Each side of a serving tray on our delivery robot glows to show guests which tray is theirs. We need the piece that closes the opening and spreads the light.

The opening in the tray's side is 206.4 mm long at its foot and 13.2 high over its middle half. From there it falls in a smooth curve to about 2 at both ends. These heights count from the piece's foot. On the three upper trays that is the tray's underside, where the opening has no lower edge; the tray's bottom cover ends 0.5 mm behind the piece. In the lowest tray the wall runs on below, and the opening has a lower edge 0.2 under the piece's foot, with a recess 4 long and 0.5 deep at its middle for what stays of the gate. The tray's wall is 3 mm thick and leans in by 2 degrees toward its top, and the piece should end flush with its outside. Trays are wiped with wet cloths many times a day.

Behind it goes an LED strip, 150 by 8 mm, with 12 pixels at a pitch of 12.5, bonded by its lit side. The single points should not show. Dishes and trolleys knock against the edge. With eight to a robot, that makes 16,000 a year.

Knocks and cleaning rule out a brittle window, so I choose polycarbonate, in a diffusing grade that softens the 12 pixels. With only 3 mm of it in front of a pitch of 12.5, they may still show as points; to be tested. At 16,000 a year it is injection moulded.

The outline repeats the opening, up to 0.2 mm smaller, which leaves a gap for the clear silicone that holds it: 206 mm long and 13 high, with the same falling ends. In the lowest tray the silicone seals it all round. On the upper trays it seals only the arch and the ends, and water can still come up through the 0.5 mm slit beside the bottom cover; so the strip's solder joints need a coat of neutral-curing silicone too.

It is a plain flat plate, 3 mm thick like the tray's wall, and gives the strip a level face inside. Bonded upright, its upper edge would stand 13 x tan 2° = 0.45 mm proud of the leaning wall. So it must be bonded leaning with the wall, and then lies flush outside. That lowers the inner edge of its foot by 3 x sin 2° = 0.1 mm, for which the lowest tray's gap of 0.2 has room. The strip's 8 mm fit within the 13 mm height.

The shape is the same from left to right, so one mould serves both sides of a tray. The gate sits at the middle of the straight lower edge, over the lowest tray's recess and away from the arched edge that guests see.

The part in CadQuery (millimetres):

```python
"""Tray light. The diffuser; its z points out of the tray."""

import cadquery as cq

WALL = 3
LIGHT_L, LIGHT_H = 206, 13


def light_outline():
    """A tray light, seen from the side: x along the tray, y up from the tray's underside."""
    half, high = LIGHT_L / 2, LIGHT_H
    rise = cq.Vector(1, 0.9, 0).normalized() * 0.6
    fall = cq.Vector(1, -0.9, 0).normalized() * 0.6
    level = cq.Vector(1, 0, 0)
    return (
        cq.Workplane("XY")
        .moveTo(-half, 2)
        .spline([(-half / 2, high)], tangents=[rise, level], scale=False, includeCurrent=True)
        .lineTo(half / 2, high)
        .spline([(half, 2)], tangents=[level, fall], scale=False, includeCurrent=True)
        .lineTo(half + 0.1, 0)
        .lineTo(-half - 0.1, 0)
        .close()
    )


lens = light_outline().extrude(-WALL)

result = lens
```
